Please design the bar by which an operator turns a clamp screw on a cutting press. The screw locks a handwheel, and is loosened and tightened with bare fingers at each change of die.

The bar sits crosswise in the screw's outer end. That end is a cylinder of 16 mm diameter with a 10 mm hole straight through its middle. The bar must stay centred there and must not slide or fall out. Its axis turns in a plane 9 mm outside the handwheel's rim, so nothing on it may reach further than that toward the rim.

The screw needs about 5 N m. Count on no more than 50 N from the hand at each end of the bar. The room is dry and dusty. Quantity: 200 a year, one per machine.

Two forces of 50 N give 5 N m when they act 100 mm apart, so the bar is 100 mm long. Where it leaves the 16 mm eye, each half bends with 50 x 42 = 2.1 N m. In a 10 mm round that is 21 MPa, about a tenth of what S235 bears. Bright bar of that size fits the hole as bought, so it is only sawn, chamfered, knurled and painted. With a radius of 5 mm it clears the rim by 4.

A knurl in the middle, 0.05 mm over size, grips the hole when the bar is pressed in. No pin or weld is needed. The knurl is 12 mm long because the eye is round: its hole is 16 mm long in the middle but only 12.5 at the sides, and the knurl stays hidden in both. Chamfers of 1 mm help the bar into the hole and take the sharp edge off for the fingers.

The part in OpenSCAD (millimetres):

```openscad
// T-bar.

$fn = 96;

KNURL_GRIP = 0.05;
BEVEL = 1;  // edges of cut pieces
T_BAR_D = 10;
T_BAR_L = 100;
T_KNURL_L = 12;

module bar() {
    cylinder(h = BEVEL, r1 = T_BAR_D / 2 - BEVEL, r2 = T_BAR_D / 2);
    translate([0, 0, BEVEL])
        cylinder(h = T_BAR_L - 2 * BEVEL, d = T_BAR_D);
    translate([0, 0, T_BAR_L - BEVEL])
        cylinder(h = BEVEL, r1 = T_BAR_D / 2, r2 = T_BAR_D / 2 - BEVEL);
}

union() {
    bar();
    translate([0, 0, T_BAR_L / 2])
        cylinder(h = T_KNURL_L, d = T_BAR_D + KNURL_GRIP, center = true);  // a knurl grips the screw's eye
}
```
